- Rotating top of a drone motor: it joins magnet ring, shaft and propeller.
- Heights are from the motor's mounting face.
- Magnet ring: 68 mm outside, 65 mm bore, top edge at 27 mm. It is bonded on and must run true, as its gap to the stator is only 0.4 mm.
- Shaft: 8.04 mm where it is held, from 26 to 36 mm, with a 9.9 mm head above 36 mm.
- The upper bearing's inner ring, 10.6 mm across, ends at 24 mm and needs a shoulder.
- The propeller hub sits on a flat face at 36 mm, held by two M3 screws 12 mm either side of the axis.
- The windings reach up to 25.5 mm, and out to 28.4 mm radius. They need cooling air.
- Loads: 50 N upward, 1.3 N m, 5,000 rpm.
- Outdoors, in rain and spray.
- 80,000 a year.

Concentricity and cooling shape this part. It is die-cast in A380, which gives thin walls, vanes and air holes in one shot. Only the fits and the screw holes are machined.

A spigot of 64.96 mm centres the magnet ring, and an 8 mm bore takes the shaft with a 0.04 mm press. Both are cut in one chucking, so the ring runs true to the shaft and the 0.4 mm gap survives. The shaft's head rests on the top face, so thrust does not depend on the press fit. A small nose reaches down to the bearing's inner ring only.

The shell is about 1.9 mm thick and slopes up to a 36 mm flat plinth for the propeller. Two bosses under it give the M3 threads more depth than the shell would.

Six radial ribs stiffen the shell and act as fan vanes. Their lower edges stay 2.5 mm above the windings. Twelve tapered holes between them, about 7 mm across, let the air through.

The model, in CadQuery:

```python
"""Rotor bell. Its ribs are the vanes of a fan that draws outside air over the varnished windings."""

import math
import cadquery as cq

CAST_DRAFT = 2
UPPER_BEARING = (8, 10.6, 16, 5)
UPPER_BEARING_Z = 19
BELL_NOSE_Z = UPPER_BEARING_Z + UPPER_BEARING[3]
RING_D = 68
RING_WALL = 1.5
RING_Z = (10, 27)
BELL_RIM, BELL_TOP, BELL_WALL, BELL_SPIGOT, BELL_HUB_Z, PLINTH_D = 31, 36, 1.8, 2.5, 26, 36
STOCK = 0.5  # on cast faces that are machined
HUB_SCREWS = [(0, -12), (0, 12)]


def tan(degrees):
    return math.tan(math.radians(degrees))


def lathe(points):
    """Revolves an outline of (radius, height) about the z axis."""
    return cq.Workplane("XZ").polyline(points).close().revolve(360, (0, 0), (0, 1))


def peg(d, z0, z1, draft=0):
    """A round boss of diameter d at z0, which narrows toward z1 by its draft."""
    return lathe([(0, z0), (d / 2, z0), (d / 2 - abs(z1 - z0) * tan(draft), z1), (0, z1)])


SPIGOT_R = RING_D / 2 - RING_WALL - 0.02
BELL_INSIDE = [(SPIGOT_R - 1.5, RING_Z[1] - BELL_SPIGOT), (SPIGOT_R - 1.9, BELL_RIM - 0.5), (PLINTH_D / 2 - 1, BELL_TOP - 1 - BELL_WALL)]
machined = True

r, shoulder, plinth = RING_D / 2, RING_Z[1], PLINTH_D / 2
edge, eaves = shoulder - BELL_SPIGOT, BELL_TOP - 1

bell = lathe([
    (0, BELL_TOP), (plinth - 0.5, BELL_TOP), (plinth, eaves), (r - 1.2, BELL_RIM + 1), (r - 0.2, BELL_RIM),
    (r, shoulder - STOCK), (SPIGOT_R + STOCK, shoulder - STOCK), (SPIGOT_R + 0.3, edge),
    *BELL_INSIDE, (7.4, eaves - BELL_WALL), (7, BELL_HUB_Z), (UPPER_BEARING[1] / 2, BELL_HUB_Z),
    (UPPER_BEARING[1] / 2 - 0.2, BELL_NOSE_Z), (0, BELL_NOSE_Z),
])

vane = cq.Workplane("YX", origin=(0, 0, eaves)).rect(2.2, RING_D).extrude(eaves - shoulder - 1, taper=3)
vanes = vane.rotate((0, 0, 0), (0, 0, 1), 30)
for turn in (90, 150):
    vanes = vanes.union(vane.rotate((0, 0, 0), (0, 0, 1), turn))
vanes = vanes.intersect(
    lathe([(0, shoulder), (SPIGOT_R - 1, shoulder), (SPIGOT_R - 1, BELL_RIM), (plinth - 1, eaves - 1), (0, eaves - 1)])
)
bell = bell.union(vanes)

for x, y in HUB_SCREWS:
    bell = bell.union(peg(7, eaves - 1, shoulder + 0.5, 3).translate((x, y, 0)))

vent = peg(7.4, BELL_TOP, shoulder + 2, 4).translate((24.5, 0, 0))
for k in range(12):
    bell = bell.cut(vent.rotate((0, 0, 0), (0, 0, 1), 15 + 360 * k / 12))

bell = bell.cut(peg(UPPER_BEARING[0] - 1, BELL_NOSE_Z, BELL_TOP, CAST_DRAFT))

if machined:
    bell = bell.cut(
        lathe([(SPIGOT_R - 0.3, edge), (r + 1, edge), (r + 1, shoulder), (SPIGOT_R, shoulder), (SPIGOT_R, edge + 0.3)])
    )
    bell = bell.cut(peg(UPPER_BEARING[0], BELL_NOSE_Z, BELL_TOP))
    bell = bell.cut(
        cq.Workplane("XY", origin=(0, 0, shoulder)).pushPoints(HUB_SCREWS).circle(3 / 2).extrude(BELL_TOP - shoulder)
    )

result = bell
```
